Design the sheet for a two-phase stepper's stator. The stack is 98 mm long and is also the motor's outer body, 86 mm square with each corner recessed 14 mm to clear mounting bolts.

All positions are from the shaft axis. The rotor is 51.8 mm across with 50 teeth, and the air gap is 0.1 mm. Brackets centre in the finished 52 mm bore. Four M4 screws clamp the stack, at (38.5, 25) and its three quarter-turns.

There are eight coils, each of 28 turns of 1.12 mm wire, wound in place by a needle that enters from the bore and needs 3 mm. The end insulators fit poles 10 mm wide and an octagonal yoke 73 mm across flats inside.

The motor must hold 12 N m. At 0.5 mm a sheet we use 1.96 million a year.

Nearly two million sheets a year call for a progressive die. The strip is coated 0.5 mm M400-50A, and the sheets are bonded into a stack. They are stamped 0.05 mm a side small in the bore, then honed together to 52 mm, because stamping alone won't keep a 0.1 mm gap.

Poles at 45° stand 6.25 rotor pitches apart, and that quarter pitch separates the two phases. Each pole has six teeth at 6.9° instead of the rotor's 7.2°, which softens the detent. The gaps between teeth are nearly half round, 1.9 mm wide and 1 mm deep, so the teeth widen toward their roots and carry more flux.

A pole's flux splits two ways, so 10 mm of pole needs 5 mm of yoke; there are at least 6.1 mm. Slot mouths are 3.4 mm for the needle. The screw holes are 4.5 mm. Two shallow seams mark each side.

The part in CadQuery (millimetres):

```python
"""Stator lamination."""

from math import cos, radians, sin, tan
import cadquery as cq

FRAME, RECESS, LOBE_R, HOLLOW_R = 86, 14, 4, 6
TIE_AT = (38.5, 25)
SEAM_AT, SEAM_W, SEAM_DEPTH, SEAM_R = 17.5, 2, 0.3, 2  # two shallow seams along each side of the stator
CLEAR = {2.5: 2.7, 3: 3.4, 4: 4.5}
SHEET, POLES, POLE_TEETH, POLE_PITCH = 0.5, 8, 6, 6.9
BORE_D = 52
POLE_W, SHOE_BACK, YOKE_IN, SLOT_MOUTH, SLOT_R = 10, 28.5, 36.5, 3.4, 0.5
STATOR_GAP_W, TOOTH_H = 1.9, 1  # half-round gaps, here and on the rotor: the teeth widen from their tips and carry the flux
LINER_LIP = 10


def polar(radius, angle):
    return radius * cos(radians(angle)), radius * sin(radians(angle))


def pinwheel(at):
    x, y = at
    return [(x, y), (-y, x), (-x, -y), (y, -x)]


TIE_SCREWS = pinwheel(TIE_AT)
HALF_SLOT = 180 / POLES
STATOR_GAPS = [360 / POLES * pole + POLE_PITCH * (k + 1 - POLE_TEETH / 2) for pole in range(POLES) for k in range(POLE_TEETH - 1)]


def frame_outline(inset=0):
    half, inner = FRAME / 2 - inset, FRAME / 2 - RECESS - inset
    return (
        cq.Workplane("XY")
        .rect(2 * half, 2 * inner)
        .extrude(SHEET)
        .union(cq.Workplane("XY").rect(2 * inner, 2 * half).extrude(SHEET))
        .edges("|Z")
        .filter(lambda e: abs(abs(e.Center().x) + abs(e.Center().y) - half - inner) < 0.01)
        .fillet(max(LOBE_R - inset, 2))
        .edges("|Z")
        .filter(lambda e: abs(abs(e.Center().x) - abs(e.Center().y)) < 0.01)
        .fillet(HOLLOW_R + inset)
    )


def slot_side(inset=0):
    """Half a winding slot that lies along x: behind the shoe, the pole's two roots, and the corner of the yoke."""
    side, back, yoke = POLE_W / 2 + inset, SHOE_BACK + inset, YOKE_IN - inset
    points = [(back, LINER_LIP), (back, side), (yoke, side), (yoke, yoke * tan(radians(HALF_SLOT)))]
    c, s = polar(1, HALF_SLOT)
    return [(x * c + y * s, y * c - x * s) for x, y in points]


def both_sides(half):
    return half + [(x, -y) for x, y in half[-2::-1]]


def slot_outline():
    """A winding slot, with the mouth that lets the winder's needle in."""
    tip = (SHOE_BACK - SLOT_MOUTH / 2 * sin(radians(HALF_SLOT))) / cos(radians(HALF_SLOT))
    return both_sides([(BORE_D / 2 - 2, -SLOT_MOUTH / 2), (tip, -SLOT_MOUTH / 2), *slot_side()[1:]])


slot = cq.Workplane("XY").polyline(slot_outline()).close().extrude(SHEET).edges("|Z").fillet(SLOT_R)
seam = (
    cq.Workplane("XY", origin=(FRAME / 2, 0, 0))
    .polyline([(-SEAM_DEPTH, 0), (SEAM_DEPTH, -SEAM_W), (SEAM_DEPTH, SEAM_W)])
    .close()
    .extrude(SHEET)
    .edges("<X")
    .fillet(SEAM_R)
)
seams = seam.translate((0, -SEAM_AT, 0)).union(seam.translate((0, SEAM_AT, 0)))

sheet = (
    frame_outline()
    .cut(cq.Workplane("XY").polarArray(0, 0, 360, 4).eachpoint(lambda loc: seams.val().moved(loc)))
    .cut(cq.Workplane("XY").circle(BORE_D / 2).extrude(SHEET))
    .cut(cq.Workplane("XY").polarArray(0, HALF_SLOT, 360, POLES).eachpoint(lambda loc: slot.val().moved(loc)))
    .pushPoints([cq.Location((*polar(BORE_D / 2, a), 0), (0, 0, 1), a) for a in STATOR_GAPS])
    .slot2D(2 * TOOTH_H, STATOR_GAP_W)
    .cutThruAll()
    .pushPoints(TIE_SCREWS)
    .circle(CLEAR[4] / 2)
    .cutThruAll()
)

result = sheet
```
